The lower arm of a bomb disposal robot is a hollow aluminium box with chains inside, and its shoulder end is still open. Close it. Ten a year.

The box has two side plates, 86 mm apart. Their ends are round, with a 92 mm radius about the shoulder axis. The straight top and bottom strips are 12 mm thick, flush with the plates' edges, and start where the round ends. They lean together towards the tip by 1.34° each, so the round covers a little more than half a circle.

Your part joins one side plate and both strips for good; the other plate must come off. Chains and bearing parts need everything within 70 mm of the axis. It takes no drive load, only knocks, mud and hose water.

Milling this end from a block would waste nearly all of it, so I roll a strip. It is 86 mm wide, with an outer radius of 92 mm, and wraps 180 + 2 × 1.34 = 182.7° to meet both strips.

With no drive load, thickness follows from rolling, welding and knocks. At 4 mm the outer skin stretches by 4 / (2 × 90) = 2.2%. Matching the strips' 12 mm would stretch it by 7% and weigh three times as much. The inside stands at 88 mm radius, 18 mm clear of the moving parts.

The material is 5052-H32, which bends and welds more willingly than the hard-tempered alloys. The laser cuts the blank, so its ends are square for the weld. There are no holes, since water would find them.

The part in CadQuery (millimetres):

```python
"""Lower root band."""

import math
import cadquery as cq

CHAIN_PITCH = 19.05
LOWER_L = 31.5 * CHAIN_PITCH
LOWER = (LOWER_L, 92, 78)
LOWER_ROOM = 86
BAND_T = 4


def taper(link):
    length, root, tip = link
    return math.degrees(math.asin((root - tip) / length))


radius = LOWER[1]
wrap = 180 + 2 * taper(LOWER)
room = LOWER_ROOM

band = (
    cq.Workplane("XZ")
    .moveTo(radius - BAND_T, 0)
    .rect(BAND_T, room, centered=False)
    .revolve(wrap, (0, 0, 0), (0, 1, 0))
    .rotate((0, 0, 0), (0, 0, 1), -wrap / 2)
)

result = band
```
